We want a contrasting pad on the right-hand side of a toy dog's front elbow. It covers the bare link behind the joint, down to the forearm. Datum: shoulder axis on the leg's middle plane; x to the tail, z up, y to the right; mm.

The link's face is a smooth oval (exponent about 2.4):

| z | x | y |
|---|---|---|
| −24.8 | −16.6 to 16.1 | 10.8 |
| −31.2 | −18.5 to 14.7 | 11.3 |
| −38.2 | −22.2 to 11.3 | 11.8 |
| −45.8 | −22.3 to 4.5 | 11.0 |

It has 2.5 holes along y at (6.5, −31.5) and (6, −37.5).

The forearm starts from (−39, −79.9), leaning 14° to the tail. Along that lean, its section at 41.8 spans −3.8 to 32.2 and is 17.2 deep; at 50.3, 5.8 to 28.7 and 10.9 deep. The two don't move against each other.

Small fingers will pick at the edges. 200,000 a year.

The pad is trim, but it must not peel off. I mould it in ABS as a thin shell that follows the link's face, with 0.05 mm left underneath for cement.

It stands 2 mm proud, enough to read as a separate pad. Its front edge is a free curve from (7, −27.5) to (1, −46) and then runs straight down, and the rear runs round the back of the elbow to the middle plane. The lower end is cut 0.3 mm clear of the forearm's skin. An outline that ended level at z = −46 would leave nearly 2 mm open between pad and forearm at the middle plane, with the link bare in the gap and the pad's full edge within a finger's reach. So the outline runs on to z = −52, and the cut alone forms the lower end. The pad thins out along the forearm there, which leaves little edge to lift.

Two 2.4 mm pegs enter the link's holes. They place the pad while the cement sets and take sideways pushes afterwards. Both point along y, the way the pad is pressed on and drawn from the mould.

The part in FreeCAD (millimetres):

```python
"""Right elbow pad."""

import math
import FreeCAD as App
import Part
from FreeCAD import Vector

SINK, LEAN = 1.5, 0.026  # a half skin runs this far past its parting, and leans in by 1.5 degrees
CEMENT = 0.05
SHOULDER = (18.5, 87)  # x, z from the ankle disc, with the sole level
ELBOW = 14  # upper leg against the paw's upright
SLEEVE = ((-25, -16.3, 16.3, 10.7, 2.5, 0), (-18, -16.3, 16.3, 10.5, 2.5, 0), (-9, -16, 16, 10, 2.5, 0))
LINKS = ((-53, -19, -5, 8, 2.3, 0), (-46, -23, 5, 11.5, 2.4, 0), (-38, -23, 12, 12, 2.5, 0), (-31, -18, 15, 11.3, 2.5, 0), *SLEEVE)
ELBOW_PAD = (20, -25), (7, -27.5), (2, -32), (3, -40), (1, -46), (1, -52), (20, -52)  # runs on into the forearm, whose skin cuts the lower end
PAD_T, PAD_PEG, PAD_PEGS = 2, 2.4, ((6.5, -31.5), (6, -37.5))
PAW = ((-16, -23, 11, 15, 2.6, 0), (-8, -27, 22, 19, 2.6, 0), (2, -28, 29, 21.3, 2.6, 0), (13, -30, 31, 19.5, 2.5, 0), (22, -15, 31, 17.5, 2.4, 0))
SHINS = (*PAW, (31, -5, 31, 19, 2.3, 0), (42, -6, 33, 18, 2.3, 0), (52, 6, 30, 12, 2.1, 0), (52, 17, 19, -0.5, 2, 0))


def at(point, degrees=0, y=0):
    """A place in the side view, turned counter-clockwise."""
    return App.Placement(Vector(point[0], y, point[1]), App.Rotation(Vector(0, 1, 0), -degrees))


ARM = at(SHOULDER, ELBOW)  # the upper leg's frame in the paw's


def faired(rows, t):
    """The row at t on a smooth batten laid along the rows."""
    k = min(max(int(t), 0), len(rows) - 2)
    u = t - k
    before = rows[k - 1] if k else [2 * a - b for a, b in zip(rows[0], rows[1])]
    after = rows[k + 2] if k + 2 < len(rows) else [2 * a - b for a, b in zip(rows[-1], rows[-2])]
    weights = (1 - u) ** 3, 3 * u**3 - 6 * u * u + 4, -3 * u**3 + 3 * u * u + 3 * u + 1, u**3
    return [sum(w * v for w, v in zip(weights, column)) / 6 for column in zip(before, rows[k], rows[k + 1], after)]


def spot(rows, t, turn):
    along, low, high, height, full, egg = faired(rows, t)
    radius = (abs(math.cos(turn)) ** full + abs(math.sin(turn)) ** full) ** (-1 / full)
    u, up = radius * math.cos(turn), radius * math.sin(turn) * (height + SINK)
    half = (high - low) / 2 - LEAN * up
    return Vector(along, (low + high) / 2 + half * (u + egg * (1 - u * u)), up - SINK)


def limb(rows, inset=0):
    """The half of a solid lofted along the rows, on one side of its parting; inset moves its face inward."""
    sections, count, last = [], 16, 3 * (len(rows) - 1)
    for k in range(last + 1):
        points = []
        for j in range(count + 1):
            turn = j / count * math.pi
            p, ahead, beside = (spot(rows, k / 3 + dt, turn + du) for dt, du in ((0, 0), (1e-4, 0), (0, 1e-4)))
            p = p + (ahead - p).cross(beside - p).normalize() * inset
            points.append([p.x, p.y, -SINK - inset / 20 if j in (0, count) else p.z])
        if k in (0, last):
            end = points[count // 2][0] + (inset / 20 if k else -inset / 20)
            points = [[end, *p[1:]] for p in points]
        points = [Vector(b, c, a) for a, b, c in points]
        line = Part.BSplineCurve()
        line.interpolate(Points=points, Parameters=[float(j) for j in range(count + 1)])
        sections.append(Part.Wire([line.toShape(), Part.makeLine(points[-1], points[0])]))
    return Part.makeLoft(sections, True, False, False, 8)


def across(point, start, end, diameter):
    """A rod along y on one side of a leg's or a case's parting."""
    return Part.makeCylinder(diameter / 2, end - start, Vector(point[0], start, point[1]), Vector(0, 1, 0))


def within(solids, limit):
    """Bosses and pegs, each cut back to a skin."""
    return [solid for one in solids for solid in one.common(limit).Solids]


def elbow_pad():
    corners = [Vector(x, 0, z) for x, z in ELBOW_PAD]
    edge = Part.BSplineCurve()
    edge.interpolate(corners[1:-2])
    rest = Part.makePolygon([*corners[-3:], *corners[:2]])
    pad = Part.Face(Part.Wire([edge.toShape(), *rest.Edges])).extrude(Vector(0, 20, 0))
    pad = pad.common(limb(LINKS, -PAD_T))
    pad = pad.cut(limb(LINKS, -CEMENT))
    pad = pad.cut(limb(SHINS, -0.3).transformed(ARM.inverse().toMatrix()))
    pegs = within([across(p, 7.5, 15, PAD_PEG) for p in PAD_PEGS], limb(LINKS, -PAD_T / 2))
    return pad.fuse(pegs).removeSplitter()


result = elbow_pad()
Part.show(result)
```
